A small gear is needed for the shaft of a brushed motor that drives a floor robot's wheel. The shaft is 2 mm thick, knurled, and ends 6.6 mm from the motor's face; a wall covers the first 2 mm. The gear drives a PA6 wheel with 51 teeth, module 0.5, 20 degree pressure angle and profile shift −0.3, whose axis is 16 mm away and whose teeth lie 3.1 to 6.1 mm from the motor's face. The reduction must be close to 3.9:1. The motor runs at 4,800 rpm with 2.5 mN m, and gives up to 12 mN m when the wheel is stalled. The gears run in grease, and 200,000 are needed a year.

A reduction of 3.9 from 51 teeth gives 13 teeth. Without correction, a 20 degree gear with fewer than 17 teeth is undercut. A shift of +0.3 prevents that, and it cancels the wheel's −0.3, so the centre distance stays at 0.5 × 64 / 2 = 16 mm.

I choose acetal because it runs well against nylon. It is injection moulded in a wire-cut cavity. At stall the tooth force is 12 / 3.25 = 3.7 N, and the root stress is about 3.7 / (3 × 0.5 × 0.3) = 8 MPa, which is low.

The gear is 4 mm long, so it covers the 3 mm wheel with some axial error. Its 1.94 mm bore is pressed on the knurl, and 1.8 mm of wall remains under the teeth. The teeth are thinned by 0.06 mm for backlash.

CAD program (CadQuery, mm):

```python
"""Pinion. Its end at z = 0 sits 2.5 mm from the motor's face."""

import math
import cadquery as cq

PINION_Z = 13
SHIFT = 0.3
MODULE = 0.5


def polar(r, angle):
    return r * math.cos(math.radians(angle)), r * math.sin(math.radians(angle))


def teeth(module, count, shift, thinning=0.06):
    """A spur gear's outline: 20 degree involute flanks, one tooth on +X."""
    pitch, pressure = module * count / 2, math.radians(20)
    base, root, tip = pitch * math.cos(pressure), pitch + module * (shift - 1.25), pitch + module * (shift + 1)
    involute = lambda a: math.tan(a) - a
    thick = module * (math.pi / 2 + 2 * shift * math.tan(pressure)) - thinning
    half = lambda r: math.degrees(thick / (2 * pitch) + involute(pressure) - involute(math.acos(min(base / r, 1))))
    mid = (base + tip) / 2
    outline = cq.Workplane("XY").moveTo(*polar(root, half(base) - 360 / count))
    for a in (k * 360 / count for k in range(count)):
        outline = (
            outline.lineTo(*polar(root, a - half(base)))
            .lineTo(*polar(base, a - half(base)))
            .threePointArc(polar(mid, a - half(mid)), polar(tip, a - half(tip)))
            .lineTo(*polar(tip, a + half(tip)))
            .threePointArc(polar(mid, a + half(mid)), polar(base, a + half(base)))
            .lineTo(*polar(root, a + half(base)))
        )
    return outline.close()


def make_pinion():
    return (
        teeth(MODULE, PINION_Z, SHIFT)
        .moveTo(0, 0)
        .circle(0.97)  # pressed on the knurled 2 mm shaft
        .extrude(4)
    )


result = make_pinion()
```
